Rear closure of a round motor drive on an outdoor robot. It also carries the driver board and takes away its heat. Angles are seen from the front; distances run backward from the case's rear edge.

- Case: 78 mm outside, 70.05 mm bore. On a 74 mm circle it has M2 threads at 30, 150 and 270 degrees, and 2 mm dowels standing 5 mm proud at 0 and 210 degrees.
- Board: 68 mm in diameter, its rear face at -1.9 mm, with three 2.2 mm holes on a 39 mm circle at 30, 150 and 270 degrees.
- A cable socket, 14 mm wide and 5.3 mm deep, stands on the board's rear face. It leaves through the side at 90 degrees, where the case has a notch 2 mm deep.
- The dowels must guide the closure while the board plugs on to the motor's pins.
- Splashes and dust must stay out.
- 80 needed each year.

Heat decides the material: the board's losses must reach the outside, so I use 6061, turned and then milled inside.

The socket reaches back to 3.4 mm, so the room is cut to 3.5 mm and the cover ends at 5 mm. That leaves a 1.5 mm roof, or 1.2 mm within a shallow 28 mm recess outside. A spigot of 69.96 mm, 1 mm long, enters the case and is set in sealant.

Three ribs, 5.5 mm wide, are left standing between the board's screws and the rim. A low boss on each holds the board, and the rib leads its heat to the case. Their M2 threads are blind, so no water gets in there. The cover's own screws pass the rim on the same lines, in scallops 3 mm deep that sink the heads.

The dowel holes are 2.1 mm with a small countersink, so the cover slides freely and still arrives in line. A 14.2 mm slot in the side frames the socket. With the case's notch it leaves a gap of 0.1 mm all round, which is filled with sealant too.

CAD program (OpenSCAD, mm):

```openscad
// Hip cover. z points to the front, and the case's rear edge lies at z = -44.

$fn = 96;
FN_LARGE = 360;
EPS = 0.01;

CLEAR = 2.4;  // clearance hole for M2
PITCH = 0.4;  // M2
LEAD_IN = 0.3;

MOTOR_D = 70;
CASE_WALL = 4;
FIT = 0.04;
CASE_D = MOTOR_D + 2 * CASE_WALL;
COVER_SCREW_R = (MOTOR_D + CASE_WALL) / 2;
Z_BOARD = -40.5;
Z_BACK = -44;
Z_COVER = -46;
Z_ROOF = -47.5;
Z_END = -49;
COVER_ANGLES = [30, 150, 270];
BOARD_THREAD = 5;
BOARD_DRILL_PAST = 0.8;
SCALLOP_W = 4.6;
COVER_SPIGOT = 1.5;
COVER_RECESS_D = 28;
COVER_RECESS = 0.3;
BOARD_T = 1.6;
BOARD_SCREW_R = 19.5;
BOARD_BOSS_D = 5.5;
GUIDE_D = 2;
GUIDE_PLAY = 0.1;
GUIDE_LEAD = 0.2;
GUIDE_ANGLES = [0, 210];
INLET_W = 14;
NOTCH_W = INLET_W + 0.2;
ROOM_FILLET = 1.6;
END_CHAMFER = 0.5;

module circle_of(radius, angles, z = 0) {
    for (angle = angles)
        rotate([0, 0, angle]) translate([radius, 0, z]) children();
}

// Slot along x, centred, with the given distance between its end centres.
module slot(length, width) {
    hull()
        for (x = [-length / 2, length / 2])
            translate([x, 0]) circle(d = width);
}

// Blind hole from z = 0 downward, tapped to that depth and drilled on at its core size.
module blind(d, depth, core, past) {
    rotate_extrude()
        polygon([
            [0, EPS], [0, -depth - past - 0.3 * core],
            [core / 2, -depth - past], [core / 2, -depth],
            [d / 2, -depth], [d / 2, EPS]
        ]);
}

module guide_hole() {
    r = (GUIDE_D + GUIDE_PLAY) / 2;
    translate([0, 0, Z_END - Z_BACK - EPS])
        cylinder(r = r, h = Z_BACK - Z_END + 2 * EPS);
    translate([0, 0, -GUIDE_LEAD])
        cylinder(r1 = r, r2 = r + GUIDE_LEAD + EPS, h = GUIDE_LEAD + EPS);
}

module cover_body() {
    case_r = CASE_D / 2;
    spigot_r = (MOTOR_D - FIT) / 2;
    rotate_extrude($fn = FN_LARGE)
        polygon([
            [0, Z_END],
            [case_r - END_CHAMFER, Z_END], [case_r, Z_END + END_CHAMFER],
            [case_r, Z_BACK], [spigot_r, Z_BACK],
            [spigot_r, Z_BACK + 1 - LEAD_IN], [spigot_r - LEAD_IN, Z_BACK + 1],
            [0, Z_BACK + 1]
        ]);
}

// three ribs carry the board and take its heat
module room() {
    offset(r = ROOM_FILLET) offset(delta = -ROOM_FILLET)
        difference() {
            circle(r = MOTOR_D / 2 - COVER_SPIGOT, $fn = FN_LARGE);
            circle_of(BOARD_SCREW_R + MOTOR_D / 4, COVER_ANGLES)
                slot(MOTOR_D / 2, BOARD_BOSS_D);
        }
}

difference() {
    union() {
        difference() {
            cover_body();
            translate([0, 0, Z_ROOF])
                linear_extrude(Z_BACK + 1 - Z_ROOF + EPS) room();
        }
        circle_of(BOARD_SCREW_R, COVER_ANGLES, Z_BACK + 1 - EPS)
            cylinder(r = BOARD_BOSS_D / 2 - 0.25, h = Z_BOARD - BOARD_T - Z_BACK - 1 + EPS);
    }

    circle_of(BOARD_SCREW_R, COVER_ANGLES, Z_BOARD - BOARD_T)
        blind(2, BOARD_THREAD, 2 - PITCH, BOARD_DRILL_PAST);

    circle_of(COVER_SCREW_R, COVER_ANGLES, Z_END - 1)
        cylinder(d = CLEAR, h = Z_BACK - Z_END + 3);

    circle_of(COVER_SCREW_R, GUIDE_ANGLES, Z_BACK)
        guide_hole();

    // scallops for the screw heads
    circle_of(COVER_SCREW_R + CASE_WALL / 2, COVER_ANGLES, Z_END - EPS)
        linear_extrude(Z_COVER - Z_END + EPS) slot(CASE_WALL, SCALLOP_W);

    // notch for the inlet
    translate([-NOTCH_W / 2, MOTOR_D / 2 - 1.5 * CASE_WALL, Z_ROOF])
        cube([NOTCH_W, 3 * CASE_WALL, 2 * CASE_WALL]);

    translate([0, 0, Z_END - EPS])
        cylinder(d = COVER_RECESS_D, h = COVER_RECESS + EPS, $fn = FN_LARGE);
}
```
